- Clear window in the front of a round helmet on a desk figure; people look through it at a lit face.
- Datum: helmet centre. Angles are measured from straight ahead.
- Seat: a ledge on the helmet, a sphere of 46.97 mm radius, about 2.3 mm wide. It ends against a wall 0.55° ahead of the middle of the cover's rim. At the ears it runs instead from 12 mm ahead of the helmet's seam to a wall 8.7 mm ahead of it.
- Cover: a rim 8.2 mm wide lies over the edge, on a sphere of 48.88 mm radius. Its middle runs at 65.5° at the top, 69.5° at 60° up from the ear line, 82° at the ears, 58.5° at 45° down and 45.5° at the bottom. At each ear it widens to a round boss of 14 mm radius.
- Load: a 10 N push with a thumb, and wiping.
- Dry indoor rooms.
- 100,000 a year.

Seat and cover leave 1.9 mm between two spheres, so the visor is 1.8 mm thick with an outside radius of 48.8 mm. Being an even shell about one centre, it bends the view of the face very little.

I choose polycarbonate, which is clear and tough enough for a thumb, injection moulded in a polished tool. The visor stops 9.15 mm ahead of the seam. On a sphere that gives the edge at the ears asin(9.15 / 48.8) = 10.8° of natural draft, so it pulls straight forward without scuffing. Carried on to the seam, it would have none.

Its edge lies 0.7° ahead of the rim's middle. The rim therefore laps it by about 3.5 mm and hides the edge and the tape that holds it, save just above the ear bosses. There the edge lies 10.8 − 8 = 2.8°, or 2.4 mm, ahead of the rim's middle, and the lap is only 4.1 − 2.4 = 1.7 mm. The edge is still hidden, but up to 1.6 mm of the seat shows, so the tape is left off from 5 to 20 mm above the ear line. The gate is at an ear, out of sight as well.

CAD program (OpenSCAD, mm):

```openscad
// Visor.

$fn = 180;

VISOR_R = 48.8;
VISOR_WALL = 1.8;
RIM_PATH = [[-90, 45.5], [-60, 51], [-45, 58.5], [-30, 68], [-15, 77], [0, 82], [20, 81], [40, 75.5], [60, 69.5], [90, 65.5]];  // degrees round the y axis, and from the front
VISOR_EDGE = -0.7;
VISOR_END = -9.15;
SPAN_STEPS = 24;

// A cubic from p to q, with the rates dp and dq at its ends, for t from 0 to 1.
function hermite(t, p, dp, q, dq) =
    (1 + 2 * t) * pow(1 - t, 2) * p + t * pow(1 - t, 2) * dp
    + t * t * (3 - 2 * t) * q + t * t * (t - 1) * dq;

// The direction from the helmet's centre to the middle of the rim, so many degrees round the y axis (-90 to 90); more moves it toward the seam.
function rim_way(turn, more = 0) =
    let (
        n = len(RIM_PATH),
        rows = concat(
            [[-180 - RIM_PATH[1][0], RIM_PATH[1][1]]],
            RIM_PATH,
            [[180 - RIM_PATH[n - 2][0], RIM_PATH[n - 2][1]]]
        ),
        k = [for (k = [1 : n - 1]) if (turn <= rows[k + 1][0]) k][0],
        a = rows[k][0],
        b = rows[k + 1][0],
        rates = [for (i = [k, k + 1]) (rows[i + 1][1] - rows[i - 1][1]) / (rows[i + 1][0] - rows[i - 1][0]) * (b - a)],
        open_by = more + hermite((turn - a) / (b - a), rows[k][1], rates[0], rows[k + 1][1], rates[1])
    )
    [sin(open_by) * cos(turn), -cos(open_by), sin(open_by) * sin(turn)];

// The slope at the first of four points, of the cubic through them all.
function end_slope(p, t) =
    [1, 1, 1] * [
        for (o = [[1, 2, 3], [2, 3, 1], [3, 1, 2]])
            let (j = o[0], k = o[1], l = o[2])
            (p[j] - p[0]) / (t[j] - t[0])
                * (t[0] - t[k]) / (t[j] - t[k])
                * (t[0] - t[l]) / (t[j] - t[l])
    ];

// Settles the inner slopes so that the curvature runs on through each point.
function smooth_slopes(p, t, m, rounds = 40) =
    rounds == 0 ? m : smooth_slopes(p, t, [
        for (i = [0 : len(p) - 1])
            i == 0 || i == len(p) - 1 ? m[i] :
            let (a = t[i] - t[i - 1], b = t[i + 1] - t[i])
            (3 * ((p[i] - p[i - 1]) * b / a + (p[i + 1] - p[i]) * a / b)
                - b * m[i - 1] - a * m[i + 1]) / (2 * (a + b))
    ], rounds - 1);

// A smooth curve through the points, spaced by their chords.
function spline(p) =
    let (
        e = len(p) - 1,
        t = [for (i = 0, s = 0; i <= e; s = i < e ? s + norm(p[i + 1] - p[i]) : s, i = i + 1) s],
        first = end_slope([for (i = [0 : 3]) p[i]], [for (i = [0 : 3]) t[i]]),
        last = end_slope([for (i = [0 : 3]) p[e - i]], [for (i = [0 : 3]) t[e - i]]),
        m = smooth_slopes(p, t, [for (i = [0 : e]) i == 0 ? first : i == e ? last : [0, 0]])
    )
    concat([
        for (i = [0 : e - 1], s = [0 : SPAN_STEPS - 1])
            let (h = t[i + 1] - t[i])
            hermite(s / SPAN_STEPS, p[i], h * m[i], p[i + 1], h * m[i + 1])
    ], [p[e]]);

// The visor's opening seen from the side and drawn across the helmet: it follows the rim.
module visor_zone(more) {
    points = [
        for (turn = [-90, -45, -20, 0, 25, 50, 90])
            let (way = rim_way(turn, more) * VISOR_R)
            [way[1], way[2]]
    ];
    low = points[0] + [-12, -9];
    high = points[len(points) - 1] + [-6, 12];
    rotate([90, 0, 90])
        linear_extrude(height = 180, center = true)
            polygon(concat(
                spline(concat([low], points, [high])),
                [[high[0], 90], [-90, 90], [-90, -90], [low[0], -90]]
            ));
}

// The front of a hollow ball with its poles on the y axis, ending at y by the ears.
module shell(y) {
    rotate([90, 0, 0])
        rotate_extrude()
            intersection() {
                difference() {
                    circle(r = VISOR_R);
                    circle(r = VISOR_R - VISOR_WALL);
                }
                translate([0, -y])
                    square(VISOR_R + 1);
            }
}

intersection() {
    shell(VISOR_END);
    visor_zone(VISOR_EDGE);
}
```
